- One wall of an 8.76 m trough that guides an energy chain along a robot track. The trough is built from three lengths with a wall on each side.
- Chain: 194 mm wide, 64 mm high. The lower run lies in the trough; the upper run comes down into it at up to 2 m/s.
- Supports: bed members 120 mm wide, 960 mm apart but only 120 mm apart at bed joints, so out of step with the trough. Each has a bearer tapped M6, 72 mm from the chain's middle.
- The trough starts 770 mm before the bed, and its joints fall between members. A plate under each joint is tapped M6, 30 mm to each side of the joint and 72 mm from the chain's middle.
- Nine cables, 129 mm wide side by side, come up through the trough's floor to the chain's fixed end.
- The carriage passes 109 mm above the trough's underside.
- Plastic bars for the upper run hang inside some walls, their tops 66 mm above the underside, on M6 screws. Their height needs adjusting.
- Indoor hall with chips and mist.
- Needed: 240 a year.

One part should serve all six places, so the wall is symmetrical end to end and turns round for the other side. It is 2 mm galvanised sheet, 2,920 mm long, laser-cut and bent. The zinc saves painting.

A 36 mm foot points inward. The middle of the floor stays open over 132 mm, so chips fall through and the cables come up with 1.5 mm to spare on each side. The foot has 6.6 mm holes every 60 mm, starting 30 mm from each end to meet the joint plates, with one gap of 100 mm at mid-length, where no bed member falls. Each member's middle therefore has a hole within 30 mm. The holes sit 30 mm in from the wall, which keeps the screw heads clear of the chain's cheeks.

The walls stand 200 mm apart inside, leaving 3 mm each side of the chain. Above 78 mm the sheet flares out by 20 degrees to lead the upper run in. Its top is at 99 mm, about 10 mm below the carriage. Upright slots, 7 x 48 mm at 205 mm pitch, take the bars' screws and let their height be set.

The model, in CadQuery:

```python
"""Trough side. The wall's outer face lies on x = 0, and the foot points to -x."""

import math
import cadquery as cq

CLEAR = {4: 4.5, 5: 5.5, 6: 6.6, 8: 9, 10: 11, 12: 13.5, 16: 17.5, 20: 22}
SIDES = (1, -1)
TROUGH_WALL = 78
TROUGH_T = 2
TROUGH_FOOT = 36
TROUGH_BEND = 3
FLARE_L, FLARE_ANGLE, FLARE_BEND = 22, 20, 12
TROUGH_L = 2920
SLOT_PITCH, SLOT_L, SLOT_W, SLOT_Z = 205, 48, 7, 39
TROUGH_SLOTS = [k * SLOT_PITCH for k in range(-7, 8)]
TROUGH_HOLE_PITCH, TROUGH_HOLE_IN = 60, 30
TROUGH_HOLES = sorted(s * (TROUGH_L / 2 - (k + 0.5) * TROUGH_HOLE_PITCH) for s in SIDES for k in range(TROUGH_L // 2 // TROUGH_HOLE_PITCH))


t, lean = TROUGH_T, math.radians(FLARE_ANGLE)
outer_knee, inner_knee = (0, TROUGH_WALL), (-t, TROUGH_WALL + t * math.tan(lean / 2))
x, z = FLARE_L * math.sin(lean), TROUGH_WALL + FLARE_L * math.cos(lean)

side = (
    cq.Workplane("XZ")
    .polyline([(-TROUGH_FOOT, 0), (0, 0), outer_knee, (x, z), (x - t * math.cos(lean), z + t * math.sin(lean)), inner_knee,
               (-t, t), (-TROUGH_FOOT, t)])
    .close()
    .extrude(TROUGH_L / 2, both=True)
)
for (px, pz), radius in (
    ((-t, t), TROUGH_BEND),
    ((0, 0), TROUGH_BEND + t),
    (outer_knee, FLARE_BEND),
    (inner_knee, FLARE_BEND + t),
):
    side = side.edges("|Y").edges(cq.selectors.NearestToPointSelector((px, 0, pz))).fillet(radius)

slots = (
    cq.Workplane("YZ")
    .pushPoints([(y, SLOT_Z) for y in TROUGH_SLOTS])
    .slot2D(SLOT_L, SLOT_W, 90)
    .extrude(-t)
)
holes = (
    cq.Workplane("XY")
    .pushPoints([(-TROUGH_HOLE_IN, y) for y in TROUGH_HOLES])
    .circle(CLEAR[6] / 2)
    .extrude(t)
)

result = side.cut(slots).cut(holes)
```
